A 6.2 kg drone battery is pulled up out of its bay by one gloved hand, many times a day. The grip spans a hand well, 104 x 66 mm, in the plastic cap and lies across it in a recess 8 mm deep, 142 x 24 mm at its mouth and drawn in by 2 degrees toward its floor; two 2.9 x 9.5 mm thread-forming screws come up through the recess's 2.4 mm floor at ±62 mm from the middle. Reckon with a 180 N jerk, rain and sun, and 4,000 a year.

The jerk makes this a beam of 124 mm between its screws: 180 N × 0.124 m / 4 = 5.6 N m in the middle. Moulded PA6-GF30 is strong enough to keep it shallow.

A solid bar would sink, so it is a channel, open below, 140 x 22 x 10 mm with 2.5 mm walls. The bending stress is about 50 MPa at the lower edges, which conditioned nylon of this grade bears with room to spare. It fits the recess with 0.7 mm all round at the floor and more above, and stands 2 mm above it. The top edges are rounded to 2 mm for the palm.

A 6.6 mm post at each end takes a screw in a 2.4 mm hole, 8 mm deep, against the 7.1 mm that the screw reaches in. Everything draws one way, with 1 degree of draft on all but the two screw holes, whose short pins are straight.

The part in CadQuery (millimetres):

```python
"""Battery grip."""

import cadquery as cq

PILOT = 2.4  # for 2.9 mm thread-forming screws
GRIP_SCREWS = [(-62, 0), (62, 0)]

cavity = (
    cq.Workplane("XY")
    .placeSketch(cq.Sketch().rect(135, 17).vertices().fillet(1))
    .extrude(7.5, taper=1)
)

bosses = (
    cq.Workplane("XY", origin=(0, 0, 8))
    .workplane(invert=True)
    .pushPoints(GRIP_SCREWS)
    .circle(6.6 / 2)
    .extrude(8, taper=1)
)

pilots = cq.Workplane("XY").pushPoints(GRIP_SCREWS).circle(PILOT / 2).extrude(8)

grip = (
    cq.Workplane("XY")
    .placeSketch(cq.Sketch().rect(140, 22).vertices().fillet(3))
    .extrude(10, taper=1)
    .faces(">Z")
    .edges()
    .fillet(2)
    .cut(cavity)
    .union(bosses)
    .cut(pilots)
)

result = grip
```
